In a laser welding head, a collimating lens must be held up against a shoulder in an aluminium tube of 44 mm bore, from below, without touching the 3 kW beam. The support stands on a flat floor with a 32 mm hole in it, which is the datum; the lens's metal cell starts 96 mm above it and ends at the shoulder, 116 mm above it, and its rim measures 36 mm inside and 44 mm outside. The outer tube's foot is screwed down on a face 3 mm above the floor. The parallel beam is 16 mm wide, the lens weighs about 60 g, and the yearly number is 100.

A plain tube does nearly the whole job: it stands on the floor and carries the cell's rim all round. An O-ring between the two does the rest. The tube is 94.4 mm long, 43.8 outside, so that it slides into the 44 bore, and 38 inside. Its 2.9 mm wall lies wholly under the cell's metal rim and never under glass, and stays 11 mm clear of the beam.

Aluminium 6061 expands with the tube around it, so warming does not loosen or squeeze the lens.

It is turned from tube in two chuckings, which faces both ends. The shoulder squares the lens, so a slight slant between them only squeezes the O-ring unevenly.

The O-ring is there for the length. A spacer of the full 96 mm has no nominal play and no spring in the stack, so any error shows up as a loose lens or as a gap under the outer tube's foot. Four lengths meet here: the spacer, the cell, the shoulder's height over the foot and the floor's depth under it. At 0.05 mm each they can be 0.2 mm out. So the spacer is 1.6 mm shorter than that, and an FKM O-ring 39 x 2 lies between it and the cell. Squeezed by 0.4 mm, give or take those 0.2 mm, the ring presses the lens against the shoulder whichever way the errors fall.

The part in CadQuery (millimetres):

```python
"""Lens spacer. Stands on the floor, which is z = -3 here, and through an O-ring holds the collimating lens up against the outer tube's shoulder."""

import cadquery as cq

HEAD_TOP = 326
MIRROR_TOP = 106
COLLIMATOR_F = 100
COLLIMATOR_LENS = (44, 20)
COLLIMATOR_PILOT = (50, 3)
PLUG_IN = 16
COLLIMATOR_L = HEAD_TOP - MIRROR_TOP - 1
COLLIMATOR_LENS_Z = COLLIMATOR_L - PLUG_IN - COLLIMATOR_F - COLLIMATOR_LENS[1] / 2
SPACER_BORE = 38
LENS_RING_CORD, LENS_RING_SQUEEZE = 2, 0.4  # the O-ring 39 x 2 between spacer and lens takes up the errors in length

result = (
    cq.Workplane("XY")
    .workplane(offset=-COLLIMATOR_PILOT[1])
    .circle(COLLIMATOR_LENS[0] / 2 - 0.1)
    .circle(SPACER_BORE / 2)
    .extrude(COLLIMATOR_PILOT[1] + COLLIMATOR_LENS_Z - LENS_RING_CORD + LENS_RING_SQUEEZE)
)
```
